When a robotic mower drives into its dock, a fixed contact meets this moving one and passes 2 A at 29.4 V. It swings back 25 degrees on a 3 mm rod across the mower, against a coil spring on the rod, 5.4 mm across. Measure from the rod's axis at the contact's middle. The dock can touch it anywhere from 7.5 to 30.5 mm above the rod, and up to 27 mm to the outer side. Its supports leave 29.4 mm to each side. A floor lies 5.5 mm below the rod; its front edge, 5 mm ahead of the axis, is where the contact's foot rests when upright. The cable has a push-on terminal for a 2.8 × 0.8 mm tab, and sits on the side nearer the mower's middle. Left and right should use the same piece. Splash water gets in. We need 40,000 a year.

One sheet part does everything here: contact face, hinge, stops and terminal. It is stamped and bent from 0.8 mm C260 brass, which conducts and bends well and is already as thick as the terminal's tab. Nickel plating guards it against splash water.

The face is 54.8 mm wide between its bends and runs from 7.5 mm below the rod to 34 mm above, so it covers the dock's whole range. Its back is 5 mm ahead of the axis: it clears the spring by 2.3 mm, and its foot rests on the floor's edge when upright.

Two ears, 58 mm apart outside, carry the rod in 3.2 mm holes. They reach 7 mm behind the rod and 2.8 mm under it. After 25 degrees that corner is 7 × sin 25 + 2.8 × cos 25 = 5.5 mm down, on the floor, so the ears are the back stop. Each ear has a terminal tab, and only the inner one is used, so one part fits both sides.

The model, in CadQuery:

```python
"""Charge flap."""

import cadquery as cq

ROD_D = 3
FLAP_WIDE = 58
FLAP_THICK = 0.8
FLAP_FACE = -5.8
FLAP_SPAN = (-7.5, 34)
FLAP_R, ROD_PLAY, FLAP_EAR = 2, 0.2, (7, 2.8, 5)  # the ear reaches behind, under and over the rod
FLAP_TAB = (2, 4.8, 13)  # on each ear: from, to, top; tab 2.8 x 0.8 to DIN 46244

t, half, (tail, low, high) = FLAP_THICK, FLAP_WIDE / 2, FLAP_EAR

inside = (
    cq.Workplane("XY", origin=(FLAP_FACE + t, 0, -low))
    .box(tail - FLAP_FACE - t, FLAP_WIDE - 2 * t, low + high, centered=(False, True, False))
    .edges("|Z and <X")
    .fillet(t)
)
channel = (
    cq.Workplane("XY", origin=(FLAP_FACE, 0, -low))
    .box(tail - FLAP_FACE, FLAP_WIDE, low + high, centered=(False, True, False))
    .edges("|Z and <X")
    .fillet(2 * t)
    .cut(inside)
)

tab_from, tab_to, tab_top = FLAP_TAB
tab_x = (tab_from + tab_to) / 2
tabs = (
    cq.Workplane("XY", origin=(0, 0, high))
    .pushPoints([(tab_x, half - t / 2), (tab_x, t / 2 - half)])
    .rect(tab_to - tab_from, t)
    .extrude(tab_top - high)
)

plate = (
    cq.Workplane("YZ", origin=(FLAP_FACE, 0, sum(FLAP_SPAN) / 2))
    .rect(FLAP_WIDE - 4 * t, FLAP_SPAN[1] - FLAP_SPAN[0])
    .extrude(t)
    .edges("|X")
    .fillet(FLAP_R)
)

rod = cq.Workplane("XZ").circle((ROD_D + ROD_PLAY) / 2).extrude(half, both=True)

result = channel.union(tabs).union(plate).cut(rod)
```
